The rod leaves a small air cylinder through this end piece, which also carries the mounting. Distances are from its outer shoulder.

Ahead of the shoulder:
- M30x2 for a plate up to 5 mm thick and an 8.5 mm nut; room to 15.5 mm.
- Rod 15.875 mm, in a bought press-in bush for a 19.05 mm seat, 9.5 mm long.
- Bought rod seal for a 22.2 mm groove, 4.2 mm long, with a 1.3 mm wiper in front.

Behind it:
- Port for an R1/8 taper fitting at 8 mm, feeding air round the rod; 7.4 mm of thread needed.
- Thin steel tube, 40 mm bore, 41.3 mm outside; its end can be rolled inward at 30° between 20.6 and 18.5 mm.
- O-ring 37 x 1.5.
- Snap-in bumper 5 mm high, 27.8 mm across with a 28.8 x 1.3 mm bead, its face at 27 mm.

It must hold 1.66 kN against the tube, and a spanner must be able to hold it. 6,000 a year.

I turn it from 6061-T6 bar in two set-ups, mill the flats and port, and anodise it. The alloy is soft enough to fold: a 0.5 mm lip, turned upright, is bent through 60° over the rolled tube on a 1.25 mm radius.

The nose is 14 mm long, since plate and nut take 13.5 mm. From its tip inward come a 19 mm mouth for the wiper, a closed 4.5 mm seal groove, a 1 mm land and the bush seat. The closed groove saves a retainer. The bush is pressed in from behind against the land and ends 0.6 mm short of the port.

Behind the bush the bore opens to 19.5 mm, a 1.8 mm air gap round the rod, and the port keeps 10 mm of thread. The bumper snaps into a 28 mm recess with a 29 mm undercut. Two flats 38 mm apart take the spanner, so tightening the nut doesn't twist the tube joint.

CAD program (build123d, mm):

```python
"""Front cap."""

from math import copysign, cos, radians, sin, tan
from build123d import *

BORE = 40
EDGE = 0.3  # broken edges
LEAD = 0.5  # lead-in of seats and spigots
INCH = 25.4
BARREL_D = 41.3
NECK_START = 20.6  # from the shoulder, as are all places on a cap: here the tube bends down into its groove
NECK_ANGLE = 30
CAP_D = 41.6
CAP_L = 17  # at full diameter
CAP_EDGE = 0.8
VEE_W, VEE_D = 0.6, 37.3  # the root of the groove behind the lip is turned deep enough to free most of the lip's bend
LIP_END = 19.9  # the lip is turned as an upright fin, which stops the tube, and is then folded onto the tube's neck
LIP_T, LIP_BEND_R = 0.5, 1.25  # 6061-T6 bends on 2.5 x its thickness
SPIGOT_D, SPIGOT_END = BORE - 0.05, 25
CORD_GROOVE_W, CORD_GROOVE_DEPTH = 2, 1.2  # squeezes the cord by 20%
CAP_RING_AT = 21.7
RECESS_D, RECESS_DEPTH = 28, 3  # takes the bumper
UNDERCUT_D, UNDERCUT_W = 29, 1.5
MOUNT_D = 30
MOUNT_CHAMFER = 1.5
RELIEF_D = 27
PORT_AT = 8
PORT_SEAT_D, PORT_SEAT_DEPTH = 12, 1
PORT_D = 9.73
PORT_SINK_D = 10
PORT_L = 16.5  # from the seat: drilled and tapped right through into the central bore; a fitting goes in 7.4 at most
NOSE_L, NOSE_RELIEF_W = 14, 2
CAP_FLATS, CAP_FLATS_L, CAP_RUN_OUT_ANGLE = 38, 7, 45
MOUTH_D, MOUTH_L = 19, 1.5  # round the wiper
SEAL_GROOVE_D, SEAL_GROOVE_W = 7 / 8 * INCH, 4.5
LAND_D, LAND_L = 16.6, 1  # between seal and bush
AIR_BORE_D = 19.5  # air passes between this and the rod
ROD_BUSH_SEAT_D, ROD_BUSH_L = 3 / 4 * INCH, 3 / 8 * INCH  # it ends short of the port
NECK_SLOPE = tan(radians(NECK_ANGLE))
NECK_WALL = (BARREL_D - BORE) / 2 / cos(radians(NECK_ANGLE))  # measured along the radius
LIP_BACK = CAP_L + VEE_W
LIP_FACE = LIP_BACK + LIP_T
LIP_FOLD = 90 - NECK_ANGLE
LIP_BEND_END = LIP_FACE + LIP_BEND_R * (1 - cos(radians(LIP_FOLD)))  # from here on the lip lies on the neck
LIP_FLANK_L = (LIP_END - LIP_BEND_END) / cos(radians(NECK_ANGLE))
LIP_ROOT_R = BARREL_D / 2 - (NECK_START - LIP_BEND_END) * NECK_SLOPE - LIP_BEND_R * sin(radians(LIP_FOLD))
FIN_D = round(2 * (LIP_ROOT_R + (LIP_BEND_R + LIP_T / 2) * radians(LIP_FOLD) + LIP_FLANK_L), 1)  # the lip before it is folded
CAP_GROOVE_D = BORE - 2 * CORD_GROOVE_DEPTH
PORT_SEAT_R = CAP_D / 2 - PORT_SEAT_DEPTH
SEAL_FRONT = NOSE_L - MOUTH_L
SEAL_BACK = SEAL_FRONT - SEAL_GROOVE_W
BUSH_FRONT = SEAL_BACK - LAND_L
BUSH_BACK = BUSH_FRONT - ROD_BUSH_L
RECESS_FLOOR = SPIGOT_END - RECESS_DEPTH
PORT_PLANE = Plane((0, -PORT_SEAT_R, -PORT_AT), z_dir=(0, -1, 0))


def half_section(*corners):
    """A sketch through (radius, z) corners, to be revolved about Z."""
    with BuildSketch(Plane.XZ) as section:
        Polygon(*corners, align=None)
    return section.sketch


def band(inner_d, outer_d, low, high):
    """The half section of a plain ring: a groove, a bore or a collar."""
    return half_section((inner_d / 2, low), (outer_d / 2, low), (outer_d / 2, high), (inner_d / 2, high))


def seat(diameter, mouth, floor, lead):
    """The half section of a round seat from z = mouth to z = floor, with a lead-in chamfer."""
    radius, inward = diameter / 2, copysign(lead, floor - mouth)
    return half_section((0, mouth), (radius + lead, mouth), (radius, mouth + inward), (radius, floor), (0, floor))


def spanner_flats(plane, across, diameter, top, length, angle):
    """A sketch of what two spanner flats with slanted run-outs take away."""
    run_out = (diameter - across) / tan(radians(angle))
    with BuildSketch(plane) as section:
        Polygon((across / 2, top), (across / 2, top - length), (diameter - across / 2, top - length - run_out), (diameter - across / 2, top), align=None)
        mirror(about=Plane.YZ)
    return section.sketch


def neck_bend(diameter):
    """How far from the cap's shoulder the inside of the neck reaches this diameter."""
    return NECK_START + (diameter / 2 + NECK_WALL - BARREL_D / 2) / NECK_SLOPE


def cap_outline(thread_l):
    """The outside of a cap without its lip, from the end of its thread to the end of its spigot."""
    thread = [(MOUNT_D / 2 - MOUNT_CHAMFER, thread_l), (MOUNT_D / 2, thread_l - MOUNT_CHAMFER), (MOUNT_D / 2, 0)]
    head = [(CAP_D / 2 - CAP_EDGE, 0), (CAP_D / 2, -CAP_EDGE), (CAP_D / 2, -CAP_L), (VEE_D / 2, -CAP_L)]
    spigot = [(VEE_D / 2, -neck_bend(VEE_D)), (SPIGOT_D / 2, -neck_bend(SPIGOT_D)), (SPIGOT_D / 2, LEAD - SPIGOT_END), (SPIGOT_D / 2 - LEAD, -SPIGOT_END)]
    return thread + head + spigot


def folded_lip():
    """The half section of the lip as it lies on the barrel's neck."""
    with BuildSketch(Plane.XZ) as section:
        with BuildLine():
            bend = JernArc((LIP_ROOT_R, -LIP_BACK - LIP_T / 2), (1, 0), LIP_BEND_R + LIP_T / 2, -LIP_FOLD)
            PolarLine(bend @ 1, LIP_FLANK_L, -LIP_FOLD)
        trace(line_width=LIP_T)
    return section.sketch


def cap_body(thread_l, relief_w, rolled):
    """The cap before its central bore and flats are cut: mounting thread, rolled joint, O-ring groove, bumper recess and port."""
    with BuildPart() as cap:
        revolve(half_section((0, thread_l), *cap_outline(thread_l), (0, -SPIGOT_END)), Axis.Z)
        revolve(folded_lip() if rolled else band(2 * LIP_ROOT_R, FIN_D, -LIP_FACE, -LIP_BACK), Axis.Z)
        revolve(band(RELIEF_D, MOUNT_D, 0, relief_w), Axis.Z, mode=Mode.SUBTRACT)
        revolve(band(CAP_GROOVE_D, BORE, -CAP_RING_AT - CORD_GROOVE_W, -CAP_RING_AT), Axis.Z, mode=Mode.SUBTRACT)
        revolve(seat(RECESS_D, -SPIGOT_END, -RECESS_FLOOR, LEAD), Axis.Z, mode=Mode.SUBTRACT)
        revolve(band(0, UNDERCUT_D, -RECESS_FLOOR - UNDERCUT_W, -RECESS_FLOOR), Axis.Z, mode=Mode.SUBTRACT)
        with BuildSketch(PORT_PLANE):
            Circle(PORT_SEAT_D / 2)
        extrude(amount=2 * PORT_SEAT_DEPTH, mode=Mode.SUBTRACT)
        with Locations(PORT_PLANE):
            CounterSinkHole(PORT_D / 2, PORT_SINK_D / 2, PORT_L, counter_sink_angle=90)
    return cap.part


rolled = True

with BuildPart() as cap:
    add(cap_body(NOSE_L, NOSE_RELIEF_W, rolled))
    Hole(LAND_D / 2)
    revolve(seat(MOUTH_D, NOSE_L, SEAL_FRONT, EDGE), Axis.Z, mode=Mode.SUBTRACT)
    revolve(band(0, SEAL_GROOVE_D, SEAL_BACK, SEAL_FRONT), Axis.Z, mode=Mode.SUBTRACT)
    revolve(half_section((0, BUSH_FRONT), (ROD_BUSH_SEAT_D / 2, BUSH_FRONT), (ROD_BUSH_SEAT_D / 2, BUSH_BACK),
                         (AIR_BORE_D / 2, BUSH_BACK - LEAD), (AIR_BORE_D / 2, -RECESS_FLOOR), (0, -RECESS_FLOOR)), Axis.Z, mode=Mode.SUBTRACT)
    extrude(spanner_flats(Plane.XZ, CAP_FLATS, CAP_D, 0, CAP_FLATS_L, CAP_RUN_OUT_ANGLE), CAP_D / 2, both=True, mode=Mode.SUBTRACT)

result = cap.part
```
